A bench electrolyzer's layers are clamped between two end plates. This is the front one. Datum: centre of its inner face, x to the right seen from the front.

- Ten M5 hexagon bolts, 8 mm across flats, at (±33, 0), (±33, ±28.2) and (±14, ±39.2). Each pulls 3 kN. Heads are at the front and must not turn while nuts are tightened.
- Sleeves 7 mm outside, round the bolts, enter the inner face by 4 mm. A 3 mm pin at (-33, 14) enters as far.
- A live sheet, 81 × 94 mm, lies behind 0.35 mm of film with 7.4 mm bolt holes. Keep any metal 1 mm back from these.
- A live screw head, 10 mm across, is centred at (49.5, -27). Do not touch it.
- Gas and contact pressure: 5.8 MPa in the middle. Bow at most 0.1 mm.
- Dry room air. Mass at most 300 g. 500 a year.

Stiffness and mass settle the material. Supported along the bolt lines, 66 × 78 mm, with the full pressure taken all over, an 11.5 mm aluminium plate bows about 0.06 mm. Steel as stiff would be about 8 mm thick and weigh nearly 500 g. I mill 6061-T6 plate in two set-ups and anodise it.

The plate is 87 mm wide, so its edge stays 1 mm from the live screw head. It is 100 mm high, 3 mm past the live sheet at top and bottom.

Each head sits in an oblong pocket 3 mm deep. The upper half is 9.4 mm wide; the lower half narrows to 8.2 mm and holds the 8 mm flats. The pocket corners have a 3.5 mm radius for the cutter. A small countersink, 5.7 mm across, clears the fillet under the head.

From inside, 7.4 mm counterbores take the sleeves 4 mm deep. A 1 mm chamfer at each mouth leads sleeves and pin in and sets the metal back from the live sheet's holes. The front also has ten shallow ball-cut grooves.

CAD program (build123d, mm):

```python
"""Front end plate."""

from build123d import *

WIDTH, HEIGHT, END_T = 87, 100, 11.5
CORNER_CUT, CORNER_R, BEVEL = 9, 4, 1
SIDE_BOLT_X, SIDE_BOLT_PITCH = 33, 28.2
END_BOLT_X, END_BOLT_Y = 14, 39.2
POCKET_L, POCKET_W, POCKET_R, POCKET_DEPTH = 12, 9.4, 3.5, 3
KEY_W, KEY_H = 8.2, 1.5  # the pocket narrows at its floor to keep the bolt head from turning
GROOVE_D, GROOVE_DEPTH, GROOVE_PITCH, GROOVE_ROWS = 3, 1.2, 7.5, 8
GROOVE_LONG, GROOVE_SHORT = 39.5, 8.5  # between the centres of the round ends
BOLT_HOLE = 5.5  # ISO 273 medium for M5
SLEEVE_HOLE, SLEEVE_DEPTH = 7.4, 4
MOUTH_CHAMFER = 1  # leads sleeves and pin in, and sets the aluminium back from the holes of the live plates
PIN_AT = (-SIDE_BOLT_X, 14)
PIN_HOLE = 3.4
HEAD_FILLET_D = 5.7
SIDE_BOLTS = [(x, row * SIDE_BOLT_PITCH) for x in (-SIDE_BOLT_X, SIDE_BOLT_X) for row in (-1, 0, 1)]
END_BOLTS = [(x, y) for y in (END_BOLT_Y, -END_BOLT_Y) for x in (END_BOLT_X, -END_BOLT_X)]
BOLTS = SIDE_BOLTS + END_BOLTS
GROOVE_YS = [(row - (GROOVE_ROWS - 1) / 2) * GROOVE_PITCH for row in range(GROOVE_ROWS)]
GROOVE_STARTS = {
    GROOVE_LONG: [(-GROOVE_LONG / 2, y) for y in GROOVE_YS if abs(y) > GROOVE_PITCH],
    GROOVE_SHORT: [(x, y) for y in GROOVE_YS if abs(y) < GROOVE_PITCH
                   for x in (-GROOVE_LONG / 2, GROOVE_LONG / 2 - GROOVE_SHORT)],
}


def end_outline():
    with BuildSketch() as outline:
        Rectangle(WIDTH, HEIGHT)
        chamfer(outline.vertices(), CORNER_CUT)
        fillet(outline.vertices(), CORNER_R)
    return outline.sketch


def end_plate(bolt_hole, pin_at):
    """What both end plates share; the inner face lies on z = 0."""
    with BuildPart() as plate:
        extrude(end_outline(), END_T)
        chamfer(plate.edges().group_by(Axis.Z)[-1], BEVEL)
        for places, hole, depth in ((BOLTS, SLEEVE_HOLE, SLEEVE_DEPTH), (BOLTS, bolt_hole, END_T), ([pin_at], PIN_HOLE, SLEEVE_DEPTH)):
            with Locations([Location(at, (180, 0, 0)) for at in places]):
                Hole(hole / 2, depth)
        chamfer(plate.faces().sort_by(Axis.Z)[0].inner_wires().edges(), MOUTH_CHAMFER)
    return plate.part


def groove(length):
    with BuildPart() as cut:
        with BuildSketch():
            with Locations((length / 2, 0)):
                SlotCenterToCenter(length, GROOVE_D)
            split(bisect_by=Plane.XZ)
        revolve(axis=Axis.X)
    return cut.part


pockets = [Location(at, 90) for at in SIDE_BOLTS] + [Location(at) for at in END_BOLTS]
with BuildPart() as plate:
    add(end_plate(BOLT_HOLE, PIN_AT))
    for width, depth in ((POCKET_W, POCKET_DEPTH - KEY_H), (KEY_W, POCKET_DEPTH)):
        with BuildSketch(Plane.XY.offset(END_T)):
            with Locations(pockets):
                RectangleRounded(POCKET_L, width, POCKET_R)
        extrude(amount=-depth, mode=Mode.SUBTRACT)
    chamfer(plate.faces().sort_by(Axis.Z)[-1].inner_wires().edges(), BEVEL)
    with Locations([(x, y, END_T - POCKET_DEPTH) for x, y in BOLTS]):
        CounterSinkHole(BOLT_HOLE / 2, HEAD_FILLET_D / 2, counter_sink_angle=90)
    for length, starts in GROOVE_STARTS.items():
        cut = groove(length)
        with Locations([(x, y, END_T + GROOVE_D / 2 - GROOVE_DEPTH) for x, y in starts]):
            add(cut, mode=Mode.SUBTRACT)

result = plate.part
```
